Something has to close the inner end of a wheel-motor tube and keep sand out of the motor. The tube's end has a square seat, 24 mm across with 2.5 mm corner radii and 3 mm deep; behind it the bore is 22.5 mm.

Two leads of 2 mm come out here, 6 mm either side of the axis and about 6 mm above it, then turn up towards the arm. They are already plugged in when the tube is closed, and the plug is far bigger than the leads, so nothing can be threaded over them. The closure carries no load, but it has to come out again for a motor change. Twenty a year.

Since the leads can't be threaded through holes, the cap has two notches open at its upper edge, and the leads are laid in sideways. They are 2.4 mm wide for 2 mm leads and end in a round centred 6 mm above the axis.

The plate is 23.6 mm square, 0.2 mm clear of the seat all round, and 2 mm thick. It rests on the ledge that the square seat leaves round the bore. A bead of silicone fills the edge and the notches, holds the cap, and peels off for a motor change. An 8 mm boss brings the middle flush with the tube's end; it has a shallow 2.5 mm hole.

At twenty a year I print it in PA12, which gives the notches without a second operation.

The model, in CadQuery:

```python
"""End cap. The leads are laid into its two open notches.

y points up towards the arm; z runs along the tube's axis, from the ledge at 0 to the tube's end at 3.
"""

import cadquery as cq

SIDES = (1, -1)
SLIP = 0.2  # gap between cap and seat, on each side
TUBE = 28
TUBE_WALL = 2
MOTOR_LEAD, LEAD_NOTCH = 6, 2.4
CAP_ROOM, CAP_R, CAP_SEAT, CAP_T, CAP_BOSS = TUBE - 2 * TUBE_WALL, 2.5, 3, 2, 8

result = (
    cq.Workplane("XY")
    .rect(CAP_ROOM - 2 * SLIP, CAP_ROOM - 2 * SLIP)
    .extrude(CAP_T)
    .edges("|Z")
    .fillet(CAP_R)
    .faces(">Z")
    .workplane()
    .pushPoints([(k * MOTOR_LEAD, CAP_ROOM / 2) for k in SIDES])
    .slot2D(CAP_ROOM - 2 * MOTOR_LEAD + LEAD_NOTCH, LEAD_NOTCH, 90)
    .cutThruAll()
    .faces(">Z")
    .workplane()
    .circle(CAP_BOSS / 2)
    .extrude(CAP_SEAT - CAP_T)
    .faces(">Z")
    .workplane()
    .hole(2.5, 1.5)
)
```
